A mower's cutter motor sits in a round cup, 68 mm across at most, that slides up and down through a 76 mm hole in the chassis. Seal the gap against water jets and clippings.

On the common axis: the cup's flat bottom is 29 mm below the chassis' underside at the highest setting and 69 mm at the lowest. Both ends offer a ring groove 3.6 mm wide, on radius 53.8 at the chassis and 28.6 under the cup. The upper one is cut up into the chassis, the lower one down into the piece that is clamped under the cup. With its clamping piece in place, each groove is 2.2 mm high. Beside the groove there is 1 mm of height for a lip at the chassis and 0.8 mm at the cup.

The upper clamp ring has a 103 mm bore and is slipped on from below, past your part. The cutter unit weighs about 0.9 kg, and nothing else pulls it down. Outdoor life; 30,000 a year.

With only 9 N of weight to pull it down, the seal must unfold and not stretch. Three deep folds between radius 36.5 and 50 hold about 95 mm of wall, against 69 mm at the lowest setting. The wall is 1 mm thick, so the folds stay soft.

The inner radius leaves at least 2 mm round the cup. Outside, the folds reach radius 51, so the clamp ring still passes over them.

Each end turns into a flat lip with a bead 2.4 mm wide and 2.9 high. The 2.2 mm groove squeezes it by a quarter, and the bead also keeps the lip from pulling out. It is moulded 34 mm long, near the short end of the travel.

EPDM withstands weather and ozone. It is pressed between two halves round a mandrel, and the rubber stretches enough to come off.

CAD program (build123d, mm):

```python
"""Cutter bellows, as moulded. z runs upward from the ground: the chassis' underside is at 104 and the cup's bottom at 70."""

import math
from build123d import *

FORE_Z = 104
CUP_Z = 70
CUP_D = 68
BELLOWS_T, FOLD_IN, FOLD_OUT = 1, 36.5, 50
BEAD_RS = (28.6, 53.8)
BEAD_W = 2.4
BEAD_H = 2.9
BEAD_ROOM = 2.2


def oblong(w, l, r, at=(0, 0)):
    return [(at[0] + a * w / 2, at[1] + b * l / 2, r) for a, b in ((1, -1), (1, 1), (-1, 1), (-1, -1))]


def outline(corners, grow=0, z=0):
    """A polygon with rounded corners, grown by so much all round."""
    points = [Vector(c[0], c[1], z) for c in corners]
    turn = math.copysign(1, sum(a.cross(b).Z for a, b in zip(points, points[1:] + points[:1])))
    ends = []
    for k, (corner, p) in enumerate(zip(corners, points)):
        a, b = (p - points[k - 1]).normalized(), (points[(k + 1) % len(points)] - p).normalized()
        bend = math.atan2(a.cross(b).Z, a.dot(b))
        out = (a + b).cross(Vector(0, 0, turn)).normalized()
        p += out * (grow / math.cos(bend / 2))
        r = max(corner[2] + grow * math.copysign(1, bend * turn), 0.3) if len(corner) > 2 else 0
        reach, sag = r * abs(math.tan(bend / 2)), r * (1 / math.cos(bend / 2) - 1)
        ends.append((p - a * reach, p - out * sag * math.copysign(1, bend * turn), p + b * reach) if r else (p,))
    edges = []
    for here, after in zip(ends, ends[1:] + ends[:1]):
        if len(here) > 1:
            edges.append(Edge.make_three_point_arc(*here))
        edges.append(Edge.make_line(here[-1], after[0]))
    return Wire(edges)


def turned(corners):
    """An outline of (radius, z), revolved about z."""
    return Solid.revolve(Face(Plane.XZ * outline(corners)), 360, Axis.Z)


def bellows_wall(line, thickness):
    """A rubber sleeve whose inside follows a line of (radius, z) from its foot upward."""
    return turned([*line, *((p.X, p.Y) for p in offset_line(line, thickness)[::-1])])


def offset_line(points, by):
    """A polygonal line moved to its right, corner by corner."""
    ways = [(Vector(b) - Vector(a)).normalized() for a, b in zip(points, points[1:])]
    pairs = zip([ways[0], *ways], [*ways, ways[-1]])
    return [Vector(p) + (a + b).cross(Vector(0, 0, 1)) * (by / (1 + a.dot(b))) for p, (a, b) in zip(points, pairs)]


cup, low, high = CUP_D / 2 + 2, CUP_Z + 1.6, FORE_Z - 2
pitch = (high - low) / 3
folds = [(r, low + pitch * (k + at)) for k in range(3) for r, at in ((FOLD_OUT, 0.3), (FOLD_OUT, 0.42), (FOLD_IN, 0.72), (FOLD_IN, 1))]
with BuildPart() as bellows:
    add(bellows_wall([(BEAD_RS[0], CUP_Z), (cup, CUP_Z), (cup, low), *folds[:-1], (FOLD_IN, FORE_Z), (BEAD_RS[1], FORE_Z)], BELLOWS_T))
    for r, z in zip(BEAD_RS, (CUP_Z - BEAD_ROOM / 2, FORE_Z - BELLOWS_T + BEAD_ROOM / 2)):  # drawn uncompressed
        add(turned(oblong(BEAD_W, BEAD_H, 0.3, (r, z))))

result = bellows.part
```
